- Closes an oil-filled gear case at a robot's elbow and carries one end of a gear shaft.
- Datum: tube axis on the joint face. Y left, Z up, depth rearward.
- Case rim wraps circles (Y, Z, R): 0, 0, 168; 150, −65, 62; 312, −42, 34; 312, 46, 34; 150, 112, 58.
- M8 threads: six at R157, 90° to 270°; also (160, 158), (250, 111), (331, 58), (331, −55), (165, −114). Ø8 dowels: (−157, 0), (335, 0).
- Gear shaft at (153, 0): bearing cup Ø47 × 15, depth 36 to 51, about 15 kN, placed within 0.065.
- Tube shaft: wheel Ø274 to depth 29, nut Ø140 to 51, seal 100 × 120 × 12 at 85 to 97, end at 101. Cables leave its bore.
- Cable clamp, M6: (110, −20), depth 125.
- Slurry outside; 1,500 yearly.

This piece hangs far out on the arm, so it is aluminium; at 1,500 a year and this size I sand-cast it. The cup presses on its seat with 15,000 / (47 × 15) = 21 MPa, which A356 bears. A Ø76 boss stands round that seat, and the floor is 0.5 mm deeper than the cup for a shim.

The gear mesh depends on where the seat lies, so the dowel holes are reamed right through, together with the case's. The flange is 18 mm thick and the flat back 14, stiff enough to keep the joint tight in sealant without a gasket.

A dome follows the nut and seal and ends in a Ø76 opening for the cables. Screw heads sit in pockets cast into the side walls. A G1/2 plug high on the back gives access to the oil, and the clamp has its own boss.

CAD program (CadQuery, mm):

```python
"""Gear case cover. X points forward, Y left and Z up. The joint face lies at X = -205 and the tube axis at Y = 0, Z = 200; depth runs toward -X."""

import math
import cadquery as cq

ELBOW_RISE = 200
AXIS4 = (0, ELBOW_RISE)
STOCK = 3  # on the machined faces of castings
LEAD_IN = 1
EDGE_BREAK = 1
FACED = STOCK + EDGE_BREAK  # the end of a pad that is machined is cast with a chamfer, of which the edge break stays
DOWEL = 8
G_HALF = 20.955  # ISO 228 pipe threads


def polar(r, angle, centre):
    return (centre[0] + r * math.cos(math.radians(angle)), centre[1] + r * math.sin(math.radians(angle)))


RING_FIT = 0.03  # outer rings sit in N7 or P7 bores
SHIM = 0.5  # chosen at assembly, for the bearings' preload
SHAFT_SEAT, CONE_RELIEF = 47 - RING_FIT, 40
TAIL_SEAL = (100, 120, 12)

CASE4_RIM = -205
CASE4_BACK = -268
SHAFT4_AT = (3 * (12 + 90) / 2, ELBOW_RISE)
CASE4 = [(*AXIS4, 168), (150, 135, 62), (312, 158, 34), (312, 246, 34), (150, 312, 58)]  # circles (y, z, r)
COVER4_SCREWS = [polar(157, a, AXIS4) for a in range(90, 271, 36)] + [(160, 358), (250, 311), (331, 258), (331, 145), (165, 86)]
COVER4_DOWELS = [polar(157, 180, AXIS4), (335, 200)]
TAIL_CLAMP, TAIL_CLAMP_LEVEL = (110, 180), -330
COVER4_FLANGE, COVER4_PLUG = 18, (170, 300)


def outline(level, inset=0):
    """A belt laid anticlockwise round the circles of the case, so far inside it."""
    ways = [
        math.degrees(math.atan2(b[1] - a[1], b[0] - a[0]) - math.acos((a[2] - b[2]) / math.dist(a[:2], b[:2])))
        for a, b in zip(CASE4, CASE4[1:] + CASE4[:1])
    ]
    path = cq.Workplane("YZ", origin=(level, 0, 0))
    for k, (y, z, r) in enumerate(CASE4):
        start, wrap = ways[k - 1], (ways[k] - ways[k - 1]) % 360
        first = polar(r - inset, start, (y, z))
        path = path.lineTo(*first) if k else path.moveTo(*first)
        count = math.ceil(wrap / 120)
        for i in range(count):
            path = path.threePointArc(
                polar(r - inset, start + wrap * (i + 0.5) / count, (y, z)),
                polar(r - inset, start + wrap * (i + 1) / count, (y, z)),
            )
    return path.close()


def pad(inset, start, end, draft):
    """A block with the outline of the case that narrows by its draft from start to end."""
    tip = inset + abs(end - start) * math.tan(math.radians(draft))
    return cq.Workplane(obj=cq.Solid.makeLoft([outline(start, inset).val(), outline(end, tip).val()], True))


def rim(level):
    return lambda e: abs(e.Center().x - level) < 1e-4


def turned(profile, centre=AXIS4):
    """A revolve of corners (radius, level), some with a rounding, about the X direction through centre."""
    corners = [(level, -r) for r, level, *_ in profile]
    half = cq.Sketch().polygon(corners + corners[:1])
    for r, level, *rounding in profile:
        if rounding:
            half = half.reset().vertices(cq.selectors.NearestToPointSelector((level, -r, 0))).fillet(rounding[0])
    return cq.Workplane("XZ", origin=(0, *centre)).placeSketch(half.reset()).revolve(360, (0, 0, 0), (1, 0, 0))


def rods(spots, d, start, end):
    return cq.Workplane("YZ", origin=(start, 0, 0)).pushPoints(spots).circle(d / 2).extrude(end - start)


def gear_case_cover_casting():
    back = pad(4, CASE4_RIM, CASE4_BACK, 6).edges().filter(rim(CASE4_BACK)).fillet(18)
    cover = (
        back.union(turned([(0, -260), (130, -260), (118, -296, 24), (74, -322, 16), (0, -322)]))
        .edges(cq.selectors.NearestToPointSelector((CASE4_BACK, *AXIS4)))
        .fillet(6)
    )
    for spot in COVER4_SCREWS + COVER4_DOWELS:
        cover = cover.cut(turned([(0, CASE4_RIM - 10), (9, CASE4_RIM - 10), (12, -280), (0, -280)], spot))

    flange_start, flange_end = CASE4_RIM + STOCK, CASE4_RIM - COVER4_FLANGE
    flange = (
        pad(0, flange_start, flange_end, 2)
        .edges().filter(rim(flange_start)).chamfer(FACED)
        .edges().filter(rim(flange_end)).fillet(2)
    )
    cover = cover.union(flange)

    top = TAIL_CLAMP_LEVEL - STOCK
    cover = cover.union(
        turned([(0, -262), (13 + (-262 - top) / 12, -262), (13, top + FACED), (13 - FACED, top), (0, top)], TAIL_CLAMP)
    )

    cover = cover.cut(pad(25, CASE4_RIM + 5, -254, 2).edges().filter(rim(-254)).fillet(10))
    cover = cover.cut(turned([
        (0, -250), (114, -250), (106, -286, 16), (57, -286), (56, -299), (53, -299),
        (52, -310), (38, -310, 4), (38, -320, 5), (60, -324), (0, -324)]))
    return cover.union(turned([(0, -260), (38 + 19 / 12, -260), (38, -241, 2), (0, -241)], SHAFT4_AT))


def seat(centre, d, floor, mouth):
    """A bore from its mouth down to a floor, with a lead-in."""
    r = d / 2
    return turned(
        [(0, floor), (r, floor), (r, mouth - LEAD_IN), (r + 2 * LEAD_IN, mouth + LEAD_IN), (0, mouth + LEAD_IN)], centre
    )


casting = gear_case_cover_casting()

# Faces and seats first, then the holes.
piece = (
    casting.cut(outline(CASE4_RIM, -14).extrude(STOCK + 1))
    # For the cup of the gear shaft's bearing, with a relief under its cone
    .cut(seat(SHAFT4_AT, SHAFT_SEAT, -256 - SHIM, -241))
    .cut(rods([SHAFT4_AT], CONE_RELIEF, -258 - SHIM, -255 - SHIM))
    .cut(seat(AXIS4, TAIL_SEAL[1], -302, -286))
)

# Dowel holes and counterbored M8 screw holes in the flange
screw_seat = CASE4_RIM - 16
piece = (
    piece.cut(rods(COVER4_DOWELS, DOWEL, CASE4_RIM, CASE4_RIM - COVER4_FLANGE - 1))
    .cut(rods(COVER4_SCREWS, 15, screw_seat, screw_seat - 5))
    .cut(rods(COVER4_SCREWS, 9, CASE4_RIM, screw_seat - 1))
)

# Spot face and thread of the plug, through the wall
plug_seat = CASE4_BACK + 1
piece = (
    piece.cut(rods([COVER4_PLUG], 28, plug_seat, plug_seat - 7))
    .cut(rods([COVER4_PLUG], G_HALF, plug_seat - 1, plug_seat + 18))
)

# Spot face and M6 thread on the cast boss of the cable clamp
level = TAIL_CLAMP_LEVEL
piece = (
    piece.cut(rods([TAIL_CLAMP], 32, level, level - STOCK - 1))
    .cut(turned(
        [(0, level - 1), (3, level - 1), (3, level + 12), (2.5, level + 12), (2.5, level + 14), (0, level + 15.5)],
        TAIL_CLAMP,
    ))
)

result = piece
```
